Inside a robot's wrist, this gear turns the drive of the bend axis through 90° at a ratio of 1:1.

Positions count from the point where the two axes cross.
- The mating bevel gear has 26 straight teeth of module 3.
- The driving shaft has a 40.012 mm seat from 50.5 mm onward, with a 6 x 6 x 16 mm key, sunk by 3.5 mm and centred at 60.5 mm.
- A ball bearing, 40 mm outside and 12 mm wide, needs a seat from 38.5 to 50.5 mm. It carries an inner shaft.
- That shaft has a smaller bevel gear with the same cone apex. Its teeth end 38.2 mm along the cone.
- A 0.5 mm shim, 50 mm outside, sets the mesh. It lies between this gear and a bearing that begins at 70.5 mm.

Torque is 22 N m, with peaks of 55 N m, and it reverses. The wrist is packed with grease. We build 100 a year.

A 1:1 ratio at 90° gives 26 teeth on a 45° cone, 55.2 mm long. The teeth take the outer 12 mm of it, which leaves 5 mm to the smaller gear inside.

At 55 N m the force on the middle of the teeth is 55 / 0.0348 = 1.6 kN. That gives about 130 MPa at the root, so 16MnCr5 with a hard case has margin for bending and wear.

The bore does two jobs. Its rear holds the shaft and its front the ball bearing, so both run true to the teeth. It is ground to 39.985 mm, a shrink fit of 0.027 mm on the shaft and a press fit of 0.015 mm on the bearing. A 54 mm hub runs back to 70 mm and bears on the shim.

The blank is turned and its keyway broached. At this volume the straight teeth are milled, each 0.1 mm thin for backlash. Hardening follows, and the bore is ground last.

CAD program (CadQuery, mm):

```python
"""Mitre pinion."""

import math
import cadquery as cq

shaft, w, h, sunk, tight = 40, 6, 6, 3.5, 0.015  # DIN 6885; the hub is ground so much under size (over, if negative)
module, teeth, face, hub, back = 3, 26, 12, 54, 70
BACKLASH = 0.1

heel = module * teeth / math.sqrt(2)
toe = heel - face
keyway_top = shaft / 2 + h - sunk + 0.3


def polar(radius, angle):
    return radius * math.cos(math.radians(angle)), radius * math.sin(math.radians(angle))


def half_tooth(teeth, radius):
    """Half the angle that an involute tooth of 20 degrees covers at this radius."""
    pitch, pressure = module * teeth / 2, math.radians(20)
    roll = math.acos(min(1, pitch * math.cos(pressure) / radius))
    return math.degrees((math.pi * module / 2 - BACKLASH) / (2 * pitch) + math.tan(pressure) - pressure - math.tan(roll) + roll)


def cone_point(along, up):
    """Radius and z of a point on a mitre gear: along its pitch cone from the apex, and up from that cone."""
    return (along + up) / math.sqrt(2), (along - up) / math.sqrt(2)


def mitre_flank():
    """Root, middle and tip of a gap's flank at the heel: (across, up from the pitch cone), from the back cone's spur gear."""
    spur_teeth = teeth * math.sqrt(2)
    points = [polar(heel + k * module, 180 / spur_teeth - half_tooth(spur_teeth, heel + k * module)) for k in (-1.25, 0, 1.3)]
    return [(y, x - heel) for x, y in points]


def mitre_gap(along):
    r, z = cone_point(along, 0)
    flank = [(x * along / heel, y * along / heel) for x, y in mitre_flank()]
    other = [(-x, y) for x, y in flank]
    return (
        cq.Workplane(cq.Plane((r, 0, z), (0, -1, 0), (1, 0, 1)))
        .moveTo(*flank[0])
        .threePointArc(flank[1], flank[2])
        .lineTo(*other[2])
        .threePointArc(other[1], other[0])
        .close()
        .val()
    )


rim = [cone_point(toe, -2 * module), cone_point(toe, module * toe / heel), cone_point(heel, module), cone_point(heel, -2.5 * module)]
bore = (shaft - tight) / 2
blank = (
    cq.Workplane("XZ")
    .polyline([(bore, rim[0][1]), *rim, (hub / 2, rim[3][1]), (hub / 2, back), (bore, back)])
    .close()
    .revolve(360, (0, 0), (0, 1))
)

gap = cq.Solid.makeLoft([mitre_gap(toe - 2), mitre_gap(heel + 2)], True)
gaps = cq.Workplane("XY").polarArray(0, 180 / teeth, 360, teeth).eachpoint(lambda loc: gap.moved(loc))
keyway = cq.Workplane("XY").box(keyway_top, w, back, centered=(False, True, False))

result = blank.cut(gaps).cut(keyway)
```
